- Top of a short sensor mast: joins the mast's tube to a quick coupler.
- Measure from the plane of the coupler's lower edge, on the mast's axis.
- From below comes an aluminium tube, 48 mm outside with a 3 mm wall, ending 3 mm under that plane.
- The coupler above has a skirt 114 mm outside and 106 mm in the bore, 18 mm deep, with radial 4.5 mm holes 8 mm up, five of them at 72 degree steps.
- Five 10.5 mm bores on a 46 mm radius open at the skirt's floor. The springs in them push down with up to 9 N each and must be held in.
- Load: a 3 kg module, centre 170 mm up, with 1 g sideways.
- One a year.

With 3 x 9.81 x 0.17 = 5 N m at most, strength decides little here. The fits decide the shape, and nearly all of them are round, so I turn the piece from 6061-T6, which can be welded to the tube.

A 5 mm disc, 114 mm across like the coupler, has a recess 48.2 mm wide and 2 mm deep underneath. It centres the tube for welding. The hole above it is 42 mm, the tube's own bore.

On top stands a ring 18 mm high and 105.88 mm outside. It centres the coupler with 0.12 mm of play, and its top closes the spring bores. Those begin at 40.75 mm radius and the ring at 40 mm, so no spring can slip past. The 12.9 mm wall also gives five radial M4 holes ample thread.

The model, in CadQuery:

```python
"""Mast head. z = 0 is the disc's underside, 5 mm below the coupler's lower edge."""

import math
import cadquery as cq

LEAD_IN = 0.5
COUPLER_D = 114
JAWS = 5
JAW_ANGLE = 25
JAW_PLAY = 0.04
RING_HOLES = 10
SKIRT_BORE = 106
SKIRT_H = 18
SKIRT_SCREW_Z = 8
PIN_R = 46
PIN_D = 8
PIN_ANGLE = 360 / JAWS - JAW_ANGLE - math.degrees(math.asin((PIN_D / 2 + JAW_PLAY) / PIN_R))
PILOT_PLAY = 0.12
SPIGOT_D, SPIGOT_BORE = SKIRT_BORE - PILOT_PLAY, 80
TUBE_D = 48
TUBE_WALL = 3
TUBE_PLAY = 0.2
MAST_HEAD_T = 5
MAST_SINK = 2


def polar(r, angle):
    return r * math.cos(math.radians(angle)), r * math.sin(math.radians(angle))


SKIRT_ANGLES = [PIN_ANGLE + (k + 0.5) * 360 / RING_HOLES for k in range(RING_HOLES)]


def skirt_holes(z, d, count=RING_HOLES):
    return [
        cq.Plane(origin=(*polar(d / 2, a), z), normal=(*polar(1, a), 0))
        for a in SKIRT_ANGLES[:: RING_HOLES // count]
    ]


SPIGOT_TAP = (SPIGOT_D - SPIGOT_BORE) / 2 + 1


def spigot(base):
    """The ring that goes into a coupler cup's skirt and closes its pin bores."""
    r, b, top = SPIGOT_D / 2, SPIGOT_BORE / 2, base + SKIRT_H
    ring = (
        cq.Workplane("XZ")
        .polyline([(b, base), (r, base), (r, top - LEAD_IN), (r - LEAD_IN, top), (b, top)])
        .close()
        .revolve(360, (0, 0, 0), (0, 1, 0))
    )
    for plane in skirt_holes(base + SKIRT_SCREW_Z, SPIGOT_D, JAWS):
        ring = ring.cut(cq.Workplane(plane).circle(2).extrude(-SPIGOT_TAP))
    return ring


def make_mast_head():
    return (
        cq.Workplane("XY")
        .circle(COUPLER_D / 2)
        .extrude(MAST_HEAD_T)
        .faces("<Z")
        .workplane()
        .cboreHole(TUBE_D - 2 * TUBE_WALL, TUBE_D + TUBE_PLAY, MAST_SINK)
        .union(spigot(MAST_HEAD_T))
    )


result = make_mast_head()
```
